Knee and ankle of a desk robot are joined by one structural member, the same for both legs. Both servo horns, 20 mm across and 2.5 mm thick with four M3 threads on a 14 mm circle, have their outward faces 62 mm from the robot's middle, on axes 65 mm apart, and on each face stands the head of the horn's central screw, 5.6 mm across and 2.4 mm high; the servos end at 54.5 mm. From the ankle axis, the member passes a foot roof through a slot from 58 to 69 mm out and from 14.5 mm ahead, where the roof is 18.2 mm up, to 23.5 mm behind, where it is 15.7 mm up, while leaning 17° forward and 33° back; an armour shell seats on its outer side with two 2.9 mm tapping screws 33 and 50 mm up, and its crown slopes inward over the member's top end at 45°, starting 75.3 mm up and 68 mm out; a flat lead, 3.9 × 1.3 mm, climbs its inner side; and a 2 mm setting pin enters from below, 64.5 mm out. Either servo can stall at 1.08 N m; 4 are needed yearly.

Both horn faces share a plane, so the link can be a flat bar: 9 mm thick, 24 mm wide, with round ends. I print it in solid PLA, lying flat, so the load runs along the layers. Each horn sits in a recess 3 mm deep that centres it, and the screw heads are sunk on the far side over 3.5 mm of plastic.

The foot's slot sets the waist. At 17° forward the slot's front edge lies 14.5 × cos 17° − 18.2 × sin 17° = 8.5 mm from the bar's middle line. A 14 mm waist passes it by 1.5 mm; the full 24 mm would not pass. At stall the waist sees 1,080 ÷ (9 × 14² ÷ 6) = 3.7 MPa.

A small clip on the inner side holds the lead. A 2.2 mm hole in the lower end takes the setting pin.

CAD program (CadQuery, mm):

```python
"""Shin link."""

import math
import cadquery as cq

SHIN_L = 65
PLAY = 0.2
LEAD_IN = 0.5
PILOT_D = 2.3
PILOT_LEAD_IN = 0.3
CLEAR_D = 3.4
HEAD_ROOM_D = 6.4
SETTING_D = 2.2  # two such holes take a 2 mm pin when their joint stands at zero
HORN_D = 20
HORN_FACE = 17.9
HORN_PCD = 14
HORN_HOLES = [(HORN_PCD / 2 * math.cos(a), HORN_PCD / 2 * math.sin(a)) for a in map(math.radians, (45, 135, 225, 315))]
LEG_SEAT = 44.1
LEG_HORN = LEG_SEAT + HORN_FACE
ARMOUR_TOP = 79
SHIN_IN, LINK_SEAT, LINK_OUT, LINK_R = 59, 65.5, 68, 12  # the heads of the horn screws bear at LINK_SEAT
LINK_WAIST = [(LINK_R, 8), (7, 17), (7, 23), (LINK_R, 29)]
LINK_BROW = [(LINK_OUT, SHIN_L + 10), (LINK_OUT, ARMOUR_TOP), (LINK_OUT - 4, ARMOUR_TOP)]  # bevel under the armour's crown
ARMOUR_SCREWS = [(0, 33), (0, 50)]
CLIP_Z = 41
ANKLE_SETTING_X, ANKLE_SETTING_DEPTH = 64.5, 4  # from below, through the sole into the link


def side(x):
    """Coordinates (y, z); extrudes toward +x."""
    return cq.Workplane("YZ", origin=(x, 0, 0))


def front(y):
    """Coordinates (x, z); extrudes toward -y."""
    return cq.Workplane("XZ", origin=(0, y, 0))


def level(z):
    """Coordinates (x, y); extrudes upward."""
    return cq.Workplane("XY", origin=(0, 0, z))


def horn_seat(x, depth, z=0):
    """Seat that centres a horn, with its lead-in; depth runs from the horn's face to the mouth."""
    r, rim = HORN_D / 2 + PLAY, x + depth
    return (
        cq.Workplane("XZ", origin=(0, 0, z))
        .polyline([(x, 0), (x, r), (rim - math.copysign(LEAD_IN, depth), r), (rim, r + LEAD_IN), (rim, 0)])
        .close()
        .revolve(360, (0, 0, 0), (1, 0, 0))
    )


# joins the knee horn to the ankle horn
thickness = LINK_OUT - SHIN_IN
link = side(SHIN_IN).center(0, SHIN_L / 2).slot2D(SHIN_L + 2 * LINK_R, 2 * LINK_R, 90).extrude(thickness)
for s in (-1, 1):
    link = link.cut(side(SHIN_IN).polyline([(s * y, z) for y, z in LINK_WAIST]).close().extrude(thickness))
link = link.faces(">X").edges().chamfer(LEAD_IN)
link = link.cut(front(0).polyline(LINK_BROW).close().extrude(LINK_R, both=True))
for z in (0, SHIN_L):
    holes = [(u, z + v) for u, v in HORN_HOLES]
    link = (
        link.cut(horn_seat(LEG_HORN, SHIN_IN - LEG_HORN, z))
        .copyWorkplane(side(LINK_OUT))
        .pushPoints(holes)
        .cboreHole(CLEAR_D, HEAD_ROOM_D - PLAY, LINK_OUT - LINK_SEAT)
        .copyWorkplane(side(LINK_OUT))
        .pushPoints([(0, z)])
        .hole(HEAD_ROOM_D)
    )
link = (
    link.copyWorkplane(side(LINK_OUT))
    .pushPoints(ARMOUR_SCREWS)
    .cskHole(PILOT_D, PILOT_D + 2 * PILOT_LEAD_IN, 90)
)
# setting hole of the ankle, and clip for the ankle lead
clip = side(SHIN_IN).center(0, CLIP_Z)
link = (
    link.cut(level(-LINK_R).center(ANKLE_SETTING_X, 0).circle(SETTING_D / 2).extrude(ANKLE_SETTING_DEPTH))
    .union(clip.rect(8, 5).extrude(-3.6))
    .cut(clip.rect(4.6, 5).extrude(-2.4, combine=False))
    .cut(clip.rect(2.4, 5).extrude(-3.6, combine=False))
)

result = link
```
